This closes the clamp end of a moulding machine, where a large motor needs air and people walk past. Heights are from the floor, widths from the machine's middle.

Two posts, 50 mm square and centred at ±725, run up from 915 and have M6 threads at 1,000, 1,500 and 2,000; a tube flush with them joins their tops and ends at 2,085. Below them, tubes 90 mm square end flush with the posts at heights 677 and 870. The side covers' inner faces are at ±750, and a lip below has its top at 442. The side covers' top flanges reach in to ±704 over the frame and past this cover's plane, with their undersides at 2,085. The motor, 400 mm across, is centred at height 1,450; its body comes within 50 mm of the posts' outer plane and its narrow end cap within 10 mm. It has to come off for greasing. 60 a year.

The posts reach right out to the side covers, so there is no room for edge flanges, and posts and tube ends already give a flat frame to lie on. So this is one flat sheet of 2 mm DC01, laser-cut and powder coated, without a single fold.

It measures 1,492 × 1,639 mm. That leaves 4 mm to each side cover, 2 mm over the lower lip and 2 mm under the side covers' top flanges, room for a painted sheet to go in without scratching. So its top edge lies at 2,083: a sheet that reached the frame's top at 2,085 would have no gap at all under those flanges, and its upper corners would scrape. Six M6 screws hold it; below the lowest pair the tube ends back its sides. It weighs 38 kg and has no handles, so two people take it off, and one holds it while the last screws come out. The middle has no support and can be pressed in onto the motor's cap, which stands still.

Air passes through 24 slots in front of the motor, in three columns of eight, each 148 × 8 mm, about 28,000 mm² in all. They are narrow enough that only a fingertip enters.

The model, in build123d:

```python
"""End cover. The origin lies in the machine's middle, 1,450 above the floor, on the posts' outer plane; -x points out of the machine."""

import math
from build123d import *

XP, XM, YP, YM, ZP, ZM = (Vector(v) for v in ((1, 0, 0), (-1, 0, 0), (0, 1, 0), (0, -1, 0), (0, 0, 1), (0, 0, -1)))
CUT = Mode.SUBTRACT
CLEAR = {3: 3.4, 4: 4.5, 5: 5.5, 6: 6.6, 8: 9, 10: 11, 12: 13.5, 16: 17.5, 20: 22}  # ISO 273
SHEET = 2


def grid(us, vs):
    return [(u, v) for u in us for v in vs]


def row(first, pitch, count):
    return [first + k * pitch for k in range(count)]


AXIS_Z = 1450
SIDE = 750  # inner face of the side covers
COVER_TOP = 2085
APRON_Z = 440
END_BOLTS = grid((-725, 725), (1000, 1500, 2000))


def facing(at, way):
    return Plane(Vector(at), x_dir=YP if abs(way.X) > 0.5 else XP, z_dir=way)


def block(x, y, z, mode=Mode.ADD, r=0, along=Axis.Z):
    """A box between three pairs of limits, with its edges along one axis rounded."""
    box = Solid.make_box(*(abs(b - a) for a, b in (x, y, z)), Plane(tuple(min(pair) for pair in (x, y, z))))
    add(box.fillet(r, box.edges().filter_by(along)) if r else box, mode=mode)


def half(size):
    return -size / 2, size / 2


def hull(plane, *eyes):
    """The outline of a band drawn round eyes (u, v, radius), which are listed anticlockwise."""
    ways = [math.atan2(b[1] - a[1], b[0] - a[0]) - math.acos((a[2] - b[2]) / math.dist(a[:2], b[:2])) for a, b in zip(eyes, [*eyes[1:], eyes[0]])]
    rim = lambda eye, t: (eye[0] + eye[2] * math.cos(t), eye[1] + eye[2] * math.sin(t))
    with BuildSketch(plane) as sketch:
        with BuildLine():
            for k, eye in enumerate(eyes):
                t0, t1 = ways[k - 1], ways[k - 1] + (ways[k] - ways[k - 1]) % math.tau
                ThreePointArc(rim(eye, t0), rim(eye, (t0 + t1) / 2), rim(eye, t1))
                Line(rim(eye, t1), rim(eyes[(k + 1) % len(eyes)], t1))
        make_face()
    return sketch.sketch


def pegs(points, way, d, length, mode=Mode.ADD, end=None):
    """Cylinders, or cones that end at another diameter, from the points along the way."""
    planes = [facing(p, way) for p in points]
    add([Solid.make_cylinder(d / 2, length, p) if end is None else Solid.make_cone(d / 2, end / 2, length, p) for p in planes], mode=mode)


with BuildPart() as sheet:
    block((-SHEET, 0), half(2 * SIDE - 8), (APRON_Z - AXIS_Z + 4, COVER_TOP - AXIS_Z - 2))  # 2 clear of the lip below and of the side covers' top flanges
    pegs([(0, y, z - AXIS_Z) for y, z in END_BOLTS], XM, CLEAR[6], SHEET, CUT)
    extrude([hull(Plane.YZ, (y - 70, z, 4), (y + 70, z, 4)).face() for y, z in grid((-170, 0, 170), row(-140, 40, 8))], SHEET, dir=XM, mode=CUT)  # air for the spindle motor

result = sheet.part
```
